A robot's hand turns on this fixed post at the end of the forearm, and both the wafer's vacuum and five thin wires must pass through it without twisting. Heights are from its underside: the forearm's seat is at 4.8 mm with M3 threads at (-22, ±36.8) and (-41.5, ±13.5) from the axis, x pointing away from the elbow; the outer two lie in recesses 14 mm wide, centred on x = -22, that end at y = ±40.5; two 25 × 37 × 7 mm bearings sit at 5.4 and 13.4 mm under an M25 × 1 nut 4 mm high; and the hand has a 20 mm bore that takes vacuum at 30.4 mm between two 17.5 × 1.5 mm O-rings. A slip ring 6.5 mm across goes in the middle, the hose comes from the elbow side to an M3 barb, and a cover closes the arm 0.1 mm below the post, held at this end by four M2 screws that thread into the post's foot at (21, ±19) and (-40, ±19); we make 300 a year.

The slip ring needs the centre, so the vacuum goes round it. A 6.6 mm bore takes the ring. A 3 mm riser stands 6 mm off the axis, with 1.2 mm of wall to the bore, and is closed at the top by a pressed ball. It is fed through a level drilling in the foot and opens into a groove between the two O-ring glands.

303 stainless is turned so that the foot's face, bearing seat, thread and glands come from one holding; the seat is then ground. The neck is 19.8 mm, and its glands squeeze the O-rings by 10%.

The foot has only 4.8 mm of height. It spreads into a 68 mm disc with a tongue and two ears that reach the four M3 screws. Their heads are sunk, and a 3 mm wide channel in the underside leads the wires in from the rim to the bore.

The part in CadQuery (millimetres):

```python
"""Wrist post."""

import math

import cadquery as cq


def both_sides(*points):
    return [(x, side * y) for side in (-1, 1) for x, y in points]


BOND = 0.05  # play round the ears in the forearm's recesses
LEAD_IN = 0.4
CLEARANCE = {2: 2.4, 3: 3.4, 4: 4.5, 5: 5.5, 6: 6.6}  # ISO 273 medium
TAP_DRILL = {3: 2.5, 4: 3.3}
COUNTERBORE = {3: 6.5, 4: 8, 5: 9.5, 6: 11}  # across
GLAND_W = 2
GLAND_DEPTH = 1.35
UNION_PLAY = 0.2
PIVOT_BEARING = (25, 37, 7)
LIP = 1.5
FORE_W = 84
WRIST_FOOT_HOLES = both_sides((21, 19), (-40, 19))
PIVOT_NUT = (25, 32, 4)
PIVOT_NECK, PIVOT_BORE, RISER_Y, UNION_GROOVE_D, UNION_GROOVE_W = 20, 6.6, 6, 17.5, 2.5
RISER_D = 3
BALL_SEAT_D = 3.1
BALL_SEAT_L = 5
UNION_PORT_D = 2
WIRE_WAY_Y = -2.2
WIRE_WAY_W = 3
WIRE_WAY_DEPTH = 3.2
WRIST_POST_Z, WRIST_FOOT_D, WRIST_FOOT_T, WRIST_TONGUE = 837.6, 68, 4.8, (46, 52)
WRIST_EAR_X, WRIST_EAR_W, WRIST_SINK, WRIST_PORT_X, BARB_NOTCH_W = -22, 14, 1.8, 29, 7.2
WRIST_POST_SCREWS = both_sides((WRIST_EAR_X, 36.8), (-41.5, 13.5))
WRIST_BEARING_ZS = (843, 851)
WRIST_SEAL_ZS, WRIST_UNION_Z, WRIST_POST_TOP = (864.5, 871.5), 868, 874
WRIST_OUTLET_H = WRIST_UNION_Z - WRIST_POST_Z
RISER_OVERRUN = 0.4


def groove(inner, outer, z, width):
    return (
        cq.Workplane("XY", origin=(0, 0, z - width / 2))
        .circle(outer / 2)
        .circle(inner / 2)
        .extrude(width)
    )


def inner_land(bearing):
    """The widest shoulder that touches only a bearing's inner ring."""
    return round(bearing[0] + 0.3 * (bearing[1] - bearing[0]), 1)


def wrist_foot():
    (length, breadth), reach = WRIST_TONGUE, FORE_W / 2 - LIP - BOND
    ear_x0 = WRIST_EAR_X - WRIST_EAR_W / 2 + BOND
    ear_x1 = WRIST_EAR_X + WRIST_EAR_W / 2 - BOND
    rim_y = math.sqrt((WRIST_FOOT_D / 2) ** 2 - ear_x1**2)
    return (
        cq.Workplane("XY")
        .moveTo(ear_x1, -rim_y)
        .threePointArc((WRIST_FOOT_D / 2, 0), (ear_x1, rim_y))
        .lineTo(ear_x1, reach)
        .lineTo(ear_x0, reach)
        .lineTo(ear_x0, breadth / 2)
        .lineTo(-length, breadth / 2)
        .lineTo(-length, -breadth / 2)
        .lineTo(ear_x0, -breadth / 2)
        .lineTo(ear_x0, -reach)
        .lineTo(ear_x1, -reach)
        .close()
        .extrude(WRIST_FOOT_T)
        .edges("|Z")
        .fillet(2.6)
        .cut(cq.Workplane("XY").circle(PIVOT_NECK / 2).extrude(WRIST_FOOT_T))
    )


def turned_post():
    """The bearing seat and the neck, with their corners chamfered."""
    bore, outside, width = PIVOT_BEARING
    land_r, seat_r = inner_land(PIVOT_BEARING) / 2, bore / 2
    neck_r, bore_r = (PIVOT_NECK - UNION_PLAY) / 2, PIVOT_BORE / 2
    land_z = WRIST_BEARING_ZS[0] - WRIST_POST_Z
    seat_z = WRIST_BEARING_ZS[1] + width + PIVOT_NUT[2] - WRIST_POST_Z
    return (
        cq.Workplane("XZ")
        .polyline([
            (bore_r + LEAD_IN, 0),
            (outside / 2, 0),
            (outside / 2, WRIST_FOOT_T),
            (land_r, WRIST_FOOT_T),
            (land_r, land_z),
            (seat_r, land_z),
            (seat_r, seat_z - LEAD_IN),
            (seat_r - LEAD_IN, seat_z),
            (neck_r, seat_z),
            (neck_r, post_h - LEAD_IN),
            (neck_r - LEAD_IN, post_h),
            (bore_r + LEAD_IN, post_h),
            (bore_r, post_h - LEAD_IN),
            (bore_r, LEAD_IN),
        ])
        .close()
        .revolve(360, (0, 0, 0), (0, 1, 0))
    )


post_h = WRIST_POST_TOP - WRIST_POST_Z
post = wrist_foot().union(turned_post())

for z in WRIST_SEAL_ZS:
    post = post.cut(groove(PIVOT_NECK - 2 * GLAND_DEPTH, PIVOT_NECK + 1, z - WRIST_POST_Z, GLAND_W))

# Under the foot, from its rim to its bore
wire_way = (
    cq.Workplane("XY")
    .center(-WRIST_FOOT_D / 2, WIRE_WAY_Y)
    .slot2D(WRIST_FOOT_D, WIRE_WAY_W)
    .extrude(WIRE_WAY_DEPTH)
)
post = post.cut(wire_way)

post = (
    post.faces("<Z")
    .workplane(origin=(0, 0, 0))
    .pushPoints(WRIST_POST_SCREWS)
    .cboreHole(CLEARANCE[3], COUNTERBORE[3], WRIST_SINK)
    .pushPoints(WRIST_FOOT_HOLES)
    .hole(2)
)

# For the heads of the screws
ear_steps = (
    cq.Workplane("XY")
    .pushPoints(both_sides((WRIST_EAR_X, (WRIST_FOOT_D + WRIST_EAR_W - 1) / 2)))
    .rect(2 * WRIST_EAR_W, WRIST_EAR_W + 1)
    .extrude(WRIST_SINK)
    .edges("|Z")
    .fillet(3)
)
post = post.cut(ear_steps)

notch_x0, notch_x1 = -WRIST_TONGUE[0] - 2, -WRIST_PORT_X
barb_notch = (
    cq.Workplane("XY")
    .center((notch_x0 + notch_x1) / 2, RISER_Y)
    .rect(notch_x1 - notch_x0, BARB_NOTCH_W)
    .extrude(WRIST_FOOT_T)
    .edges("|Z")
    .fillet(1.1)
)
post = post.cut(barb_notch)

# The vacuum comes in through the foot, rises beside the bore,
# and leaves by a groove between the O-rings.
barb = 3
inlet = cq.Workplane("YZ", origin=(-WRIST_PORT_X, RISER_Y, WRIST_FOOT_T / 2))
riser_z = WRIST_FOOT_T / 2 - RISER_OVERRUN
riser = cq.Workplane("XY", origin=(0, RISER_Y, riser_z)).circle(RISER_D / 2).extrude(post_h - riser_z)
union_port = (
    cq.Workplane("XZ", origin=(0, UNION_GROOVE_D / 2, WRIST_OUTLET_H))
    .circle(UNION_PORT_D / 2)
    .extrude(UNION_GROOVE_D / 2 - RISER_Y)
)
ball_seat = (
    cq.Workplane("XY", origin=(0, RISER_Y, post_h))
    .circle(BALL_SEAT_D / 2)
    .extrude(-BALL_SEAT_L)
)
post = (
    post.cut(inlet.circle(TAP_DRILL[barb] / 2).extrude(WRIST_PORT_X))
    .cut(inlet.circle(barb / 2).extrude(barb + 2.5))
    .cut(riser)
    .cut(groove(UNION_GROOVE_D, PIVOT_NECK, WRIST_OUTLET_H, UNION_GROOVE_W))
    .cut(union_port)
    .cut(ball_seat)
)

result = post
```
